Water drips onto the deck of a greenhouse robot, and below one hatch lie its motor drivers and relays. We need the seal between deck and cover. The opening is 210 × 280 mm with R12 corners. The flat cover, 1.9 mm aluminium, measures 236 × 306 mm on the same centre. Four M5 screws hold it, at pitches of 223 mm along the short way and 200 mm along the long way.

A control box stands 20 mm above the deck, and cover, seal and screw heads must fit under it. The cover comes off for service, and the seal should stay on the deck when it does. It's for 20 robots a year.

The cover is thin and has only four screws, so the seal must close at low pressure. I use self-adhesive closed-cell foam, 3 mm thick. It is soft, doesn't soak up water and stays on the deck when the cover is lifted. Squeezed to 2 mm, it leaves cover and screw heads under 7 mm high, well below the box. Nothing stops the screws at that height: once the cover lies snug on the foam, each gets 1¼ turns more, which is 1 mm at M5's pitch of 0.8 mm, and thread lock keeps it there. Turned home, they would crush the foam around them and bow the cover.

The ring fills the cover's whole overlap, 13 mm wide. The screws pass through it in 5.5 mm holes, which leave 3.75 mm of foam on each side. It is laser-cut in one piece, so there are no joints at the corners.

The weak places are the two short sides. They have no screws of their own: the nearest stand 53 mm in from the cover's end, so it may lift there. A drip test has to show whether the foam follows.

The model, in CadQuery:

```python
"""Hatch gasket."""

import cadquery as cq

CLEAR = {3: 3.4, 4: 4.5, 5: 5.5, 6: 6.6, 8: 9.0, 10: 11}
HATCH = dict(opening=(210, 280), screws=200)  # over the screws that hold the drivers and relays; the control box above it unplugs and lifts off
HATCH_RIM = 13
GASKET = 3

width, height = HATCH["opening"]

opening = (
    cq.Workplane("XY")
    .rect(width, height)
    .extrude(GASKET)
    .edges("|Z")
    .fillet(12)
)

result = (
    cq.Workplane("XY")
    .rect(width + 2 * HATCH_RIM, height + 2 * HATCH_RIM)
    .extrude(GASKET)
    .edges("|Z")
    .fillet(12)
    .faces(">Z")
    .workplane(origin=(0, 0, GASKET))
    .rect(width + HATCH_RIM, HATCH["screws"], forConstruction=True)
    .vertices()
    .hole(CLEAR[5])
    .cut(opening)
)
```
